- Bears the free ends of two parallel gearmotor shafts, so that their belts do not bend them.
- Datum: the flat carrier face on which it stands, midway between the shafts.
- Shafts: 8 mm, at ±20 mm, reaching 26 mm above the face. Each takes a bearing 8 × 16 × 5.
- Pulleys: flanges 33 mm across, from 0.5 to 19.5 mm above the face.
- Two M4 threads in the carrier, on the centre line, 8 mm above and below the datum.
- Each belt runs to an axle 75 mm outward and 69 mm below its shaft. It pulls with 500 N, of which 333 N reaches this part's bearing.
- Belts must be free to leave outward and downward.
- Spray from the wheels.
- Quantity: 40 a year.

The only free room is between the two pulleys, so the part is a T: one wall there, and a cross plate over both shaft ends.

The wall is hollowed to 17.5 mm radius round each shaft, 1 mm clear of the flanges, which leaves 5 mm at its waist. It is 28 mm high, in the direction of the load. When both belts pull fully, the sideways pulls cancel and the downward ones add to 2 × 333 × 69/102 = 450 N. At 23 mm above the carrier this is 10.4 N m, under 20 MPa in the wall. One belt alone also bends the wall the thin way, with 333 × 75/102 = 245 N; even at 5 mm thickness throughout, the bending stress would stay under 60 MPa.

The plate begins at 20.5 mm, 1 mm over the flanges, and is 6 mm thick: 5 mm for the bearing and 1 mm of lip. Two long screws run through the wall.

It is milled from 6061, with wall, outline and both seats in one set-up, so that the seats keep their distance and stand square to the foot. Anodising guards it against spray.

The part in build123d (millimetres):

```python
"""Motor bridge."""

from functools import cache
from build123d import *

CLEAR = {2.5: 2.9, 3: 3.4, 4: 4.5, 5: 5.5}
B688 = (8, 16, 5, 10.6)
LEAD = 0.3
SEAT_TIGHT = 0.012
PLATE_U = 54
PLATE_T = 8
PULLEY_U = 66.5
DRIVE_BELT_W = 15
WHEEL_PULLEY_W = DRIVE_BELT_W + 2
MOTOR_Y = 20
PULLEY_FLANGE = (33, 1)
MOTOR_U = PLATE_U + PLATE_T
MOTOR_PULLEY_Z = PULLEY_U - MOTOR_U  # from the gearhead's face
CARRIER_T = 3
WAIST_R = 17.5
WAIST_W = 11
WAIST_END = 14
BRIDGE_SCREWS, BRIDGE_W, BRIDGE_T, BRIDGE_LIP_D = [(0, -8), (0, 8)], 22, 6, 13
BRIDGE_H = MOTOR_PULLEY_Z + WHEEL_PULLEY_W + PULLEY_FLANGE[1] + 1 - CARRIER_T
DOWN = (Align.CENTER, Align.CENTER, Align.MAX)


def both(y, z):
    return [(-y, z), (y, z)]


def mirrored(corners):
    return [(-u, v, r) for u, v, r in reversed(corners)]


def outline(corners):
    """A polygon of (u, v, corner radius), as a sketch."""
    with BuildSketch() as s:
        Polygon(*[c[:2] for c in corners], align=None)
        for u, v, r in corners:
            if r:
                fillet(s.vertices().sort_by_distance((u, v, 0))[0], r)
    face = s.sketch.face()
    return Sketch([face if face.normal_at().Z > 0 else -face])


def seat(d, depth):
    """A bore with a lead-in at each current place."""
    Cylinder(d / 2, depth, align=DOWN, mode=Mode.SUBTRACT)
    Cone(d / 2, d / 2 + LEAD, LEAD, align=DOWN, mode=Mode.SUBTRACT)


def facing(at, normal):
    return Plane(origin=at, z_dir=normal).location


MOTORS = both(MOTOR_Y, 0)


def waist(top):
    """The wall that stands between the two pulleys."""
    with BuildSketch() as s:
        with Locations((0, -WAIST_END)):
            RectangleRounded(WAIST_W, WAIST_END + top, 2, align=(Align.CENTER, Align.MIN))
        with Locations(*MOTORS):
            Circle(WAIST_R, mode=Mode.SUBTRACT)
    return s.sketch


def bridge_outline():
    end = MOTOR_Y + BRIDGE_W / 2
    half = [(WAIST_W / 2 + 2, -WAIST_END - 0.5, 10), (end, -BRIDGE_W / 2 + 1, 10), (end, BRIDGE_W / 2 - 1, 10), (WAIST_W / 2 + 2, WAIST_END + 0.5, 10)]
    return outline(half + mirrored(half))


@cache
def make_motor_bridge():
    """Stands on the carrier and bears the ends of both drive shafts, so that the belts pull between two bearings."""
    with BuildPart() as p:
        extrude(waist(WAIST_END), amount=BRIDGE_H)
        extrude(Pos(0, 0, BRIDGE_H) * bridge_outline(), amount=BRIDGE_T)
        with Locations(*[facing((y, z, BRIDGE_H), (0, 0, -1)) for y, z in MOTORS]):
            seat(B688[1] - SEAT_TIGHT, B688[2])
            Hole(BRIDGE_LIP_D / 2)
        with Locations(*BRIDGE_SCREWS):
            Hole(CLEAR[4] / 2)
    return p.part


result = make_motor_bridge()
```
